- Guides two SFP edge cards onto ten contact wafers inside a shield; 300,000 a year.
- Datum, mm: x back from the mouth, y centre, z up from board.
- Cards: 9.2 x 1.0 (±0.1), z 6.25 and 17.95, ending at x 44.3. Module shoulders lie 2.25 from card middles; modules end at x 47.7.
- Contact beams: 0.2 thick, pitch 0.8, above (y +0.2) and below (-0.2) each card.
- Wafers: pitch 0.8, x 49.8–59.75, z 0.8–22; top rib 0.54 x 0.6; tenon 0.54 x 1.8 at z 2.2, forward to x 48.8; snap arm at z 14.5, 0.4 barb catching at x 42.55.
- Shield: inside 14.0 wide, to z 23.95, corners R0.3, rear x 60.3. Inward tabs to y ±5.85: z 20.1–20.35, x 47.8–50; z 17.2–17.45, x 52–55. Separator ends x 39.5.
- Board: plain 1.55 holes, x 58.1, y ±6.1.
- 34 N rearward; roof presses down; V-0, 85 °C.

Cards, wafers and the shield's tabs all enter along the ports, so the housing is shaped for a straight-pull mould in that direction. PPS-GF40 is stiff, stands 85 °C and comes in V-0 grades.

A nose 11.3 wide reaches forward to x = 39.65. It stands only 2.2 above the upper card's middle and 2.2 below the lower one's, to pass the modules' shoulders. Each card slot is 9.45 x 1.2 with a chamfered mouth. Every beam has a groove 0.42 wide, so plastic stays between neighbours.

Behind, a room takes the wafers. Each has its own roof groove, which presses on its rib, and a slot for its tenon. A ledge at x = 42.6 catches the barbs. Rails at the foot hold the pack together.

The body is 13.9 wide, with R0.3 edges to clear the shield's bends. Side channels run over the inward tabs, so the housing slides in but cannot drop out. Two posts, 1.5 across with tapered tips, find the board's holes.

The part in CadQuery (millimetres):

```python
"""Connector housing."""

from math import radians, tan

import cadquery as cq

T, R = 0.25, 0.3  # sheet, inside bend radius
BEND = R + T
FIT, SNUG, PLAY = 0.02, 0.05, 0.15  # clearance in guides, at stops, and elsewhere
PORT_W, PORT_H = 14.0, 8.95
MODULE_H, SEAT = 8.55, 47.5  # its stop bears on the mouth, and its rear end lies at SEAT
PORT_L, CLEAR_X = 48.8, SEAT + 0.3  # to the connector's body; just behind the longest module
CARD_X, CARD_W, CARD_T, CARD_UP = SEAT - 3.2, 9.2, 1.0, 2.25  # the card is 0.9 to 1.1 thick
PITCH, WAYS, STAGGER = 0.8, 10, 0.2  # pads; the card's two rows are set off either way by STAGGER
SEPARATOR_H = 5.8
L = 60.0
H = 2 * (PORT_H + T) + SEPARATOR_H
MID = H / 2
KEY = (0.1, -90, 0.85)
KEY_W = 3.0
KEY_FEET = ((48.5, 19.7), (53.5, 16.8))
KEYS = [(max(x - KEY_W / 2, CLEAR_X), x + KEY_W / 2, z) for x, z in KEY_FEET]  # the front one is cut back to clear the module
DECK_L = 39.5  # ends before the SFP connector's face, which lies 37.5 to 40 behind the mouth
DRAFT, WALL = 0.5, 1.4
BODY_W, BODY_H, BACK = PORT_W - 0.1, H - T - SNUG, L + R - SNUG
NOSE_X, NOSE_W, NOSE_OVER, NOSE_CHAMFER = DECK_L + PLAY, 11.3, 2.2, 0.4  # an SFP's shoulder lies 2.25 or more from its card's middle
CARD_ZS = [MID + side * ((SEPARATOR_H + PORT_H - MODULE_H + CARD_T) / 2 + CARD_UP) for side in (-1, 1)]
SLOT_W, SLOT_H, SLOT_END, LEAD_IN = CARD_W + 0.25, CARD_T + 0.2, CARD_X + 0.5, 0.3
GROOVE_W, GROOVE_H, GROOVE_Z, COMB_END = 0.42, 1.0, 0.9, 47.8  # a groove for each beam, with plastic between them: about 110 ohms a pair
FUNNEL_W, FUNNEL_TAPER = 0.56, 2  # behind the slot it opens toward the wafer
ROOM_W, RAIL_H, TUNNEL_H, HOLLOW_H = 8.3, 2.0, 3.0, 5.0  # rails at the foot of the room hold the pack of wafers
KEY_CHANNEL, CORE_H, CORE_TOPS = 1.5, 3.4, (5.0, 9.8, 14.6)
POST_X, POST_Y, POST_D, POST_L, POST_TIP = 58.1, 6.1, 1.5, 3.3, 1.0  # for plain holes of 1.55
ROWS = [(z, side) for z in CARD_ZS for side in (-1, 1)]  # card, and the side of it that the beam touches
WAFER_YS = [(i - (WAYS - 1) / 2) * PITCH for i in range(WAYS)]
WAFER_X = PORT_L + 1.0
WAFER_TOP = 22.0
RIB_W, RIB_H = 0.54, 0.6  # on top: it runs in its own groove in the roof, which presses the wafer into the board
TENON_Z, TENON_W, TENON_H, TENON_TAPER = 2.2, 0.54, 1.8, 4  # at the foot: it stands in its own slot in the front wall
HOOK_X = 42.6


def drafted(plane, width, height, length, corner=0, taper=DRAFT, places=((0, 0),)):
    """Blocks at places on a plane across the housing, that narrow along its normal."""
    blocks = cq.Workplane(plane).pushPoints(places).rect(width, height).extrude(length, taper=taper)
    if corner:
        blocks = blocks.edges("not #X").fillet(corner)
    return blocks


def facing(way, x, z):
    """A plane across the housing that looks back (1) or to the mouth (-1)."""
    return cq.Plane(origin=(x, 0, z), xDir=(0, way, 0), normal=(way, 0, 0))


def beam_places(way):
    """The beams' places on a plane that faces this way at z = 0."""
    return [(way * (y + side * STAGGER), z + side * GROOVE_Z) for z, side in ROWS for y in WAFER_YS]


CARD_PLACES = [(0, z) for z in CARD_ZS]


def wafer_room():
    """The housing's hollow for the wafers, their beams and snap arms, open behind and below."""
    depth = BACK - WAFER_X
    grow = 2 * depth * tan(radians(DRAFT))
    wafers = [(y, 0) for y in WAFER_YS]
    back, front = facing(-1, BACK, 0), facing(-1, WAFER_X, 0)
    return (
        drafted(facing(-1, BACK, (WAFER_TOP + RAIL_H) / 2), ROOM_W + grow, WAFER_TOP - RAIL_H + PLAY + grow, depth)
        .union(drafted(back, WAYS * PITCH + FIT, 2 * RAIL_H, depth, taper=0))
        .union(drafted(back, ROOM_W + grow, 2 * (RAIL_H + LEAD_IN), 2 * LEAD_IN, taper=25))  # lead-in between the rails
        # Grooves and slots that take the wafers' tapered ribs and tenons
        .union(drafted(facing(-1, BACK, WAFER_TOP), RIB_W + FIT, 2 * RIB_H, depth, places=wafers))
        .union(
            drafted(
                facing(-1, WAFER_X, TENON_Z), TENON_W + FIT, TENON_H + FIT, WAFER_X - PORT_L,
                taper=TENON_TAPER, places=wafers,
            )
        )
        .union(drafted(facing(-1, WAFER_X, MID), ROOM_W, HOLLOW_H, WAFER_X - HOOK_X))
        .union(drafted(front, ROOM_W, TUNNEL_H, WAFER_X - COMB_END, places=CARD_PLACES))
        .union(drafted(front, ROOM_W, SLOT_H + PLAY, WAFER_X - SLOT_END, places=CARD_PLACES))
        .union(
            drafted(
                facing(-1, COMB_END, 0), FUNNEL_W, GROOVE_H, COMB_END - SLOT_END,
                taper=FUNNEL_TAPER, places=beam_places(-1),
            )
        )
    )


span, nose_l, slot_l = CARD_ZS[1] - CARD_ZS[0], PORT_L - NOSE_X, SLOT_END - NOSE_X
# Side channels (top, height, end): two take the shell's inward tabs, three core the walls out
channels = [(z + KEY[0] + BEND + PLAY + 0.1, KEY_CHANNEL, end + SNUG) for _, end, z in KEYS]
channels += [(top, CORE_H, POST_X - WALL) for top in CORE_TOPS]

housing = (
    drafted(facing(-1, PORT_L, MID), NOSE_W, span + 2 * NOSE_OVER, nose_l)
    .faces("<X")
    .edges("|Y")
    .chamfer(NOSE_CHAMFER)
)
for way, length in ((1, BACK - POST_X), (-1, POST_X - PORT_L)):
    housing = housing.union(
        drafted(facing(way, POST_X, BODY_H / 2), BODY_W, BODY_H, length, R)  # its round edges clear the shell's bends
    )
for top, height, end in channels:
    housing = housing.cut(
        drafted(
            facing(1, PORT_L, top - height / 2), BODY_W - NOSE_W, height, end - PORT_L, 0.3,
            places=[(-BODY_W / 2, 0), (BODY_W / 2, 0)],
        )
    )
housing = housing.cut(  # its floor is the ledge for the wafers' barbs
    drafted(facing(1, NOSE_X, MID), NOSE_W - 2 * WALL, span - TUNNEL_H - 2 * WALL, HOOK_X - NOSE_X, 0.3)
)
# Slots for the SFP 20-pad card, with a lead-in and a groove for each beam
face = facing(1, NOSE_X, 0)
housing = (
    housing.cut(drafted(face, SLOT_W, SLOT_H, slot_l, places=CARD_PLACES))
    .cut(
        drafted(
            face, SLOT_W + 2 * LEAD_IN, SLOT_H + 2 * LEAD_IN, 2 * LEAD_IN,
            taper=30, places=CARD_PLACES,
        )
    )
    .cut(drafted(face, GROOVE_W, GROOVE_H, slot_l, places=beam_places(1)))
    .cut(wafer_room())
)
post = (
    cq.Workplane("XZ")
    .polyline([(0, T), (0, -POST_L), (POST_D / 3, -POST_L), (POST_D / 2, POST_TIP - POST_L), (POST_D / 2, T)])
    .close()
    .revolve(360, (0, 0, 0), (0, 1, 0))
)
for y in (-POST_Y, POST_Y):
    housing = housing.union(post.translate((POST_X, y, 0)))

result = housing
```
